Background: a servo motor hangs shaft-down over a gear room and drives the large spur gear that turns a robot's column. The pinion sits on the motor's shaft. Distances run from the shaft's shoulder toward its end.

- Shaft: 24 mm diameter, 43 mm long, with an 8 × 7 × 32 mm parallel key and an M10 thread in its end.
- Mating gear: module 2, 96 teeth, 20° pressure angle, lying from 42 to 58 mm. Centre distance 125 mm, which may come out 0.2 mm short. Its teeth are already thinned by 0.1 mm.
- The pocket round the pinion is 68 mm in diameter and ends at 61 mm.
- Peak torque 24 N m, reversing; up to 3,900 rpm, in grease.
- The pinion must not creep along the shaft.
- 800 a year.

The centre distance fixes 29 teeth: 125 − 96 at module 2. The gear lies almost wholly beyond the shaft's end, so the pinion becomes a 42 mm hub with its teeth at the far end, from 41 to 59 mm. That overlaps the gear by 1 mm on each side.

The toothed end is hollow. A 33 mm recess takes a washer and an M10 cap head, which clamp the hub against the shoulder. The 24 mm bore is 43.5 mm deep, so the washer bears on the hub and not on the shaft.

Peak torque gives 24/0.029 = 830 N at the teeth and about 620 MPa on the flanks with a load factor of 1.5. Quenched and tempered steel allows about 700, a thin margin for reversing load. Carburised 16MnCr5 allows about 1,400.

Thinning these teeth by 0.1 mm as well keeps the pair free if the centres close up. The blank is turned, broached for the key, finish-hobbed and carburised; then the bore is ground.

CAD program (build123d, mm):

```python
"""J1 pinion."""

import math
from typing import NamedTuple
from build123d import *

STOCK = 3
BREAK = 0.4  # chamfer of turned edges
SEAL_CONE = 25  # ISO 6194: slope of the lead-in on a shaft that enters a lip seal


def on_z(z, x=0, y=0, way=1):
    return Plane((x, y, z), x_dir=(1, 0, 0), z_dir=(0, 0, way))


def polar(r, angle, x=0, y=0):
    return x + r * math.cos(math.radians(angle)), y + r * math.sin(math.radians(angle))


def spun(profile, at=Plane.XY):
    """A body of revolution from corners (r, z), or (r, z, radius) where they are rounded."""
    with BuildSketch(Plane.XZ) as half:
        with BuildLine():
            Polyline(*[p[:2] for p in profile], close=True)
        make_face()
        for r, z, *radius in profile:
            if radius:
                fillet(half.vertices().sort_by_distance((r, z, 0))[0], radius[0])
    return at.location * Solid.revolve(half.sketch.face(), 360, Axis.Z)


def pad(w, h, r, low, high, at=Plane.XY, draft=0, crown=0):
    """A rectangle with corners of radius r, raised from low to high with draft; crown rounds its top edge."""
    with BuildPart() as raised:
        with BuildSketch(Plane.XY.offset(low)):
            SlotOverall(w, h) if 2 * r == h else RectangleRounded(w, h, r) if r else Rectangle(w, h)
        extrude(amount=high - low, taper=draft)
        if crown:
            fillet(raised.edges().group_by(Axis.Z)[-1], crown)
    return at.location * raised.part.solid()


class Flat(NamedTuple):
    """A face, pocket or window, w by h with corners of radius r, from low to high."""
    at: Plane
    w: float
    h: float
    r: float = 11
    low: float = 0
    high: float = STOCK + 2

    def solids(self):
        return [pad(self.w, self.h, self.r, self.low, self.high, self.at)]


class Turned(NamedTuple):
    """A turned piece along z from 0: steps (diameter, up to z) outside and inside, with broken edges."""
    outside: tuple
    inside: tuple = ()
    cone: tuple = ()  # lead-in for a lip seal: z and diameter of its small end
    flare: float = 0  # radius of the bore's mouth at z = 0

    @property
    def length(self):
        return self.outside[-1][1]

    def contour(self, inner=False):
        steps, way = (self.inside, -1) if inner else (self.outside, 1)
        points, z = [], 0

        def edge(d, face, toward):
            if not inner and self.cone and face == self.cone[0]:
                return [(self.cone[1] / 2, face), (d / 2, face + toward * (d - self.cone[1]) / 2 / math.tan(math.radians(SEAL_CONE)))]
            size = self.flare if inner and self.flare and not face else BREAK
            return [(d / 2 - way * size, face), (d / 2, face + toward * size)]
        for k, (d, to) in enumerate(steps):
            proud = [not 0 <= n < len(steps) or way * (d - steps[n][0]) > 3 * BREAK for n in (k - 1, k + 1)]
            points += edge(d, z, 1) if proud[0] else [(d / 2, z)]
            points += edge(d, to, -1)[::-1] if proud[1] else [(d / 2, to)]
            z = to
        return points

    def solid(self):
        bore = self.contour(True)
        if self.flare:
            bore[:2] = [(bore[1][0], 0, self.flare)]
        return spun(self.contour() + (bore[::-1] or [(0, self.length), (0, 0)]))


class Key(NamedTuple):
    """A DIN 6885 key on the +x side of a shaft, and the washer and screw that hold the hub on the shaft's end."""
    shaft: int
    w: int
    h: int
    length: int
    seat: float  # depth in the shaft
    screw: int
    washer: tuple  # ISO 7093: diameter, thickness

    @property
    def roof(self):
        return self.shaft / 2 - self.seat + self.h + 0.3

    def floor(self, z):
        return Plane((self.shaft / 2 - self.seat, 0, z), x_dir=(0, 0, 1), z_dir=(1, 0, 0))

    def slot(self, z):
        return Flat(self.floor(z), self.length, self.w, self.w / 2, 0, self.h)

    def way(self, length):
        return pad(self.roof, self.w, 0, -1, length + 1, on_z(0, self.roof / 2))


class Teeth(NamedTuple):
    """Involute spur teeth of 20 degrees from low to high, the first on +x."""
    module: float
    count: int
    low: float
    high: float

    @property
    def tip(self):
        return self.module * (self.count + 2)

    @property
    def backlash(self):
        return round(BACKLASH * self.module, 3)

    def half_angle(self, r):
        pitch, pressure = self.module * self.count / 2, math.radians(20)
        roll = math.acos(min(pitch * math.cos(pressure) / r, 1))
        return math.degrees((math.pi * self.module / 2 - self.backlash) / (2 * pitch) + math.tan(pressure) - pressure - math.tan(roll) + roll)

    def solids(self):
        """The ring of tooth gaps."""
        tip, root = self.tip / 2, self.tip / 2 - 2.25 * self.module
        foot = max(root, self.module * self.count / 2 * math.cos(math.radians(20)))
        radii = [foot, 0.55 * foot + 0.45 * tip, tip]
        outline = []
        for k in range(self.count):
            spot = lambda r, side, k=k: (*polar(r, 360 * k / self.count + side * self.half_angle(r)), self.low)
            for side in (-1, 1):
                outline.append(Edge.make_three_point_arc(*[spot(r, side) for r in radii]))
                if foot > root:
                    outline.append(Edge.make_line(spot(root, side), spot(foot, side)))
            outline += [Edge.make_line(spot(tip, -1), spot(tip, 1)), Edge.make_line(spot(root, 1), spot(root, -1, k + 1))]
        return [Solid.extrude(Face(Wire.make_circle(tip + 1, on_z(self.low)), [Wire(outline)]), (0, 0, self.high - self.low))]


def cut(*features):
    """Takes features out of the piece being built."""
    for feature in features:
        add(feature.solids(), mode=Mode.SUBTRACT, clean=False)


BACKLASH = 0.05  # of the module, on each gear: the centres may close by 0.27
MAIN_KEY = Key(24, 8, 7, 32, 4, 10, (30, 2.5))
J1_PINION_TEETH = Teeth(2, 29, 41, 59)
J1_PINION = Turned(((42, J1_PINION_TEETH.low), (J1_PINION_TEETH.tip, J1_PINION_TEETH.high)), ((MAIN_KEY.shaft, 43.5), (33, J1_PINION_TEETH.high)))


def turned(profile, *features, key=None):
    with BuildPart() as piece:
        add(profile.solid())
        if key:
            add(key.way(profile.length), mode=Mode.SUBTRACT)
        cut(*features)
    return piece.part


result = turned(J1_PINION, J1_PINION_TEETH, key=MAIN_KEY)
```
